- Screw that sets the opening pressure of a relief valve, between 7 and 18 MPa for each customer. Nobody may unscrew it out of its seal or jam the valve shut with it.
- Datum: the valve's mounting face, z = 0, positive outward. Positions are for 20 MPa.
- Spring: 11 outside, 7.4 inside, pressing at z = 23 with 141 N; 15 N more for each millimetre.
- Poppet: its end rests at z = 0 and needs 1 mm of lift at any setting.
- Body: bore 12 up to z = 35, thread M14 x 1 from z = 41 to its end at z = 60.
- Stop pin: 3 mm, crosswise at z = 38.5, its axis 4.5 off centre.
- O-ring 8.75 x 1.78 keeps return oil in.
- Locknut: M14 x 1, 7 high, on the body's end; must not get lost.
- Dusty workshop; 2,000 pieces a year.

The spring loads this screw with about 180 N at most, so free-cutting 11SMnPb30 is strong enough and turns quickly. Zinc protects the end that stands in the workshop air.

A waist 5.8 across clears the stop pin by 0.1 mm. Its shoulders at z = 30 and 41.5 meet the pin after 7 turns out and 1.5 turns in, at about 5 and 23 MPa. That covers 7 to 18 with some margin.

The stem is 6.5 across, guides the spring and ends at z = 2.5. After 1.5 turns in, the poppet still has its 1 mm of lift.

The O-ring groove is 9.1 across and squeezes the ring to 1.45 mm, or 19%. Fully out, its edge reaches z = 34.5, still inside the 12 bore.

An 18 mm head keeps the locknut on. It stands 2.5 mm above the tightened nut, enough for the 1.5 turns in. A 6 mm hexagon socket turns the screw while a spanner holds the nut.

The part in OpenSCAD (millimetres):

```openscad
// Relief adjuster. Its stem guides the spring and stops the poppet; the ends of its waist meet the stop pin.

$fn = 96;
eps = 0.01;

M14F_D = 14;
M14F_PITCH = 1;
UNDERCUT = 2;
GROOVE_W = 2.5;
RELIEF_H = 60;
RELIEF_LIFT = 2.5;
SPRING_PIN = 6.5;
POPPET_SPRING_Z = -5;
RELIEF_SPRING_L = 28;
// from 20 MPa: up to 23, where the poppet can still lift 1 mm, and down to 5
TURNS_IN = 1.5;
TURNS_OUT = 7;
STOP_PIN_D = 3;
ADJUSTER_Z = POPPET_SPRING_Z + RELIEF_SPRING_L;
ADJUSTER_D = 11.94;
ADJUSTER_GROOVE_D = 9.1;
ADJUSTER_GROOVE_Z = ADJUSTER_Z + 2;
ADJUSTER_NECK = 12.4;
WAIST_D = 5.8;
WAIST_START = ADJUSTER_Z + 7;
STOP_Z = WAIST_START + TURNS_OUT * M14F_PITCH + STOP_PIN_D / 2;
WAIST_END = STOP_Z + STOP_PIN_D / 2 + TURNS_IN * M14F_PITCH;
ADJUSTER_THREAD_Z = WAIST_END + 3;
ADJUSTER_HEAD_D = 18;
ADJUSTER_HEAD_H = 4;
ADJUSTER_KEY = 6;
ADJUSTER_SOCKET = 6;
LOCKNUT_H = 7;
LOCK_TURNS = 2.5;
ADJUSTER_HEAD_Z = RELIEF_H + LOCKNUT_H + LOCK_TURNS * M14F_PITCH;
ADJUSTER_TOP = ADJUSTER_HEAD_Z + ADJUSTER_HEAD_H;

// Half section of a closed list of [diameter, z].
module section(profile) {
    polygon([for (p = profile) [p[0] / 2, p[1]]]);
}

// Half section of a ring.
module ring(outer, inner, z0, z1) {
    translate([inner / 2, z0])
        square([(outer - inner) / 2, z1 - z0]);
}

// Height of a 118 degree drill point.
function point(d) = d / 2 * tan(31);

module drilled(d, depth) {
    rotate_extrude()
        section([[0, eps], [d, eps], [d, -depth], [0, -depth - point(d)]]);
}

module hexagon(flats, z0, z1) {
    translate([0, 0, z0])
        cylinder(r = flats / 2 / cos(30), h = z1 - z0, $fn = 6);
}

adjuster_profile = [
    [SPRING_PIN - 1, RELIEF_LIFT],
    [SPRING_PIN, RELIEF_LIFT + 0.5],
    [SPRING_PIN, ADJUSTER_Z],
    [ADJUSTER_D - 1, ADJUSTER_Z],
    [ADJUSTER_D, ADJUSTER_Z + 0.5],
    [ADJUSTER_D, ADJUSTER_THREAD_Z],
    [M14F_D, ADJUSTER_THREAD_Z + 1],
    [M14F_D, ADJUSTER_HEAD_Z],
    [ADJUSTER_HEAD_D, ADJUSTER_HEAD_Z],
    [ADJUSTER_HEAD_D, ADJUSTER_TOP - 1],
    [ADJUSTER_HEAD_D - 2, ADJUSTER_TOP]
];

module screw() {
    difference() {
        rotate_extrude()
            difference() {
                section(concat([[0, RELIEF_LIFT]], adjuster_profile, [[0, ADJUSTER_TOP]]));
                ring(M14F_D, ADJUSTER_GROOVE_D, ADJUSTER_GROOVE_Z, ADJUSTER_GROOVE_Z + GROOVE_W);
                ring(M14F_D, WAIST_D, WAIST_START, WAIST_END);
                ring(ADJUSTER_HEAD_D, ADJUSTER_NECK, ADJUSTER_HEAD_Z - UNDERCUT, ADJUSTER_HEAD_Z);
            }
        hexagon(ADJUSTER_KEY, ADJUSTER_TOP - ADJUSTER_SOCKET, ADJUSTER_TOP + eps);
        translate([0, 0, ADJUSTER_TOP])
            drilled(ADJUSTER_KEY + 0.1, ADJUSTER_SOCKET + 2);
    }
}

screw();
```
